Between a prosthetic hand's frame and its turning wrist lies this platform. Heights count up from its lower face, on the wrist's axis. The frame's foot rests on it at 5 mm, with M4 threads at x ±16, y −7.5 mm. From below, a 19.14 mm hub enters 1 mm and brings six M2.5 screws on a 7.5 mm radius; a 6.8 mm connector neck passes up the middle. A fixed ring 0.1 mm below has sixteen 90° dimples on a 17.5 mm radius, and the hand must click into them and hold 1.5 N m. A peg, 1.8 by 3.1 mm on a 12 mm radius, rises 1.2 mm into the platform at 90°. It must stop the hand at −135° and, in the last 11.25° before +180°, be carried along to 101.25°. Outside is a shell of 54 mm bore, held by two M2 screws at 22° and 68°, 3.1 mm up. Bending reaches 7 N m. Yearly need: 250, as light as possible.

I turn a 53.2 mm disc from 7075-T6, 5 mm thick, and mill the rest. A 1 mm recess centres the hub, and 4 mm of metal above it takes the six M2.5 threads. A 7 mm bore passes the connector's neck.

Four M6 holes on the 17.5 mm radius take spring plungers. With 28 N each on 45° flanks they hold 4 × 28 × 0.0175 = 1.96 N m, before friction. They stand at 0, 45, 135 and 180°, clear of the frame's screws, whose heads are sunk into the lower face because only 0.1 mm is free there.

The peg runs in a curved groove, 2.4 mm wide and 1.4 mm deep. Its ends meet the peg at −78.75° and 225°, so the hand turns 303.75° freely and takes the peg along for the last 11.25°. Two pockets in the upper face save weight and leave a 1.2 mm floor. The shell's screws enter M2 threads in the rim.

CAD program (CadQuery, mm):

```python
"""Wrist platform. Its lower face, from which heights are counted, lies at z = 10.4."""

import math
import cadquery as cq

CLEARANCE, SUNK_D = {2: 2.4, 2.5: 2.7, 3: 3.4, 4: 4.5}, {2: 4.5, 2.5: 5.6, 3: 6.9, 4: 9}  # a screw's hole and countersink, by its thread
COLLAR_SCREWS = (22, 68)
COLLAR_SCREW_Z = 13.5
BALLS = 16
WRIST_RANGE, RELEASE = (-135, 180), 180 / BALLS  # the hand's turn, and how far it carries the peg along
CAGE_BORES = (26, 19.2)
PEG_R = 12
PEG_W = 1.8
PEG_HALF = 3
DOG = (90, 11.6)
DOG_GROOVE = (2.4, 1.4)
HUB_Z = (0.3, 11.4)
HUB_SCREWS = 6
HUB_SCREW_R = 7.5
DETENT_R = 17.5
PLUNGER_ANGLES = (0, 45, 135, 180)
PLATFORM_D, PLATFORM_Z, PLATFORM_BORE, CHASSIS_BOLT_X = 53.2, (10.4, 15.4), 7, 16  # diameter, lower and upper face, bore, and x of the frame's screws
PLATFORM_POCKETS = [[(-7.8, 14.2, 2.2), (4.5, 14.2, 2.2), (6.5, 24.6, 2.2), (-10.5, 23.8, 2.2)], [(-20.5, -14.2, 2.2), (20.5, -14.2, 2.2), (8, -24.3, 10), (-8, -24.3, 10)]]
PLATFORM_FLOOR = 1.2
CHASSIS_Y = (-11.5, -3.5)
BALL_PLUNGER_D = 6  # thread, M


def sin(degrees):
    return math.sin(math.radians(degrees))


def cos(degrees):
    return math.cos(math.radians(degrees))


def prism(z, height, corners):
    """A prism on corners (u, v, radius), its upright edges rounded."""
    body = cq.Workplane(origin=(0, 0, z)).polyline([c[:2] for c in corners]).close().extrude(height)
    for u, v, radius in corners:
        body = body.edges(cq.selectors.NearestToPointSelector((u, v, z + height / 2))).fillet(radius)
    return body


def turned(corners):
    """A half section (radius, z), revolved about z."""
    return cq.Workplane("XZ").polyline(corners).close().revolve(360, (0, 0, 0), (0, 1, 0))


def chassis_bolts():
    return [(side * CHASSIS_BOLT_X, sum(CHASSIS_Y) / 2) for side in (-1, 1)]


def blind_thread(d, pitch, depth):
    """A tapped hole that runs down from z = 0, with the tap drill's hole beyond it."""
    drilled = depth + 3 * pitch
    return turned([(0, 0), (d / 2, 0), (d / 2, -depth), ((d - pitch) / 2, -depth), ((d - pitch) / 2, -drilled), (0, -drilled - 0.18 * (d - pitch))])


def peg_way(z, start, end, width=PEG_W):
    """An arc slot whose ends the peg meets with its middle at start and at end."""
    beyond = PEG_HALF - math.degrees((width - PEG_W) / 2 / PEG_R)
    first, last = start - beyond, end + beyond
    middle = (first + last) / 2
    inner, outer = PEG_R - width / 2, PEG_R + width / 2

    def at(radius, angle, along=0.0):
        return (radius * cos(angle) - along * sin(angle), radius * sin(angle) + along * cos(angle))

    return (
        cq.Workplane(origin=(0, 0, z))
        .moveTo(*at(outer, first))
        .threePointArc(at(outer, middle), at(outer, last))
        .threePointArc(at(PEG_R, last, width / 2), at(inner, last))
        .threePointArc(at(inner, middle), at(inner, first))
        .threePointArc(at(PEG_R, first, -width / 2), at(outer, first))
        .close()
    )


def plungers():
    return [(DETENT_R * cos(a), DETENT_R * sin(a)) for a in PLUNGER_ANGLES]


def dog_groove():
    """One end stops the hand; the other takes the peg along through the last half click."""
    return peg_way(PLATFORM_Z[0], DOG[0] + RELEASE - WRIST_RANGE[1], DOG[0] - WRIST_RANGE[0], DOG_GROOVE[0])


(low, high), r, bore, pilot = PLATFORM_Z, PLATFORM_D / 2, PLATFORM_BORE / 2, CAGE_BORES[1] / 2
top = cq.Workplane("XY", origin=(0, 0, high))
underside = cq.Workplane("YX", origin=(0, 0, low))  # faces down; its local coordinates are (y, x)

part = (
    turned([(pilot, low), (r - 0.3, low), (r, low + 0.3), (r, high), (bore, high), (bore, HUB_Z[1]), (pilot, HUB_Z[1])])
    .cut(dog_groove().extrude(DOG_GROOVE[1]))
    .copyWorkplane(top)
    .polarArray(HUB_SCREW_R, 0, 360, HUB_SCREWS)
    .hole(2.5)  # M2.5
    .copyWorkplane(underside)
    .pushPoints([(y, x) for x, y in chassis_bolts()])
    .cskHole(CLEARANCE[4], SUNK_D[4], 90)
)
for pocket in PLATFORM_POCKETS:
    part = part.cut(prism(low + PLATFORM_FLOOR, high - low, pocket))
part = part.copyWorkplane(top).pushPoints(plungers()).hole(BALL_PLUNGER_D)  # M6
for angle in COLLAR_SCREWS:
    part = part.cut(
        blind_thread(2, 0.4, 5)
        .rotate((0, 0, 0), (0, 1, 0), 90)
        .translate((r, 0, COLLAR_SCREW_Z))
        .rotate((0, 0, 0), (0, 0, 1), angle)
    )

result = part
```
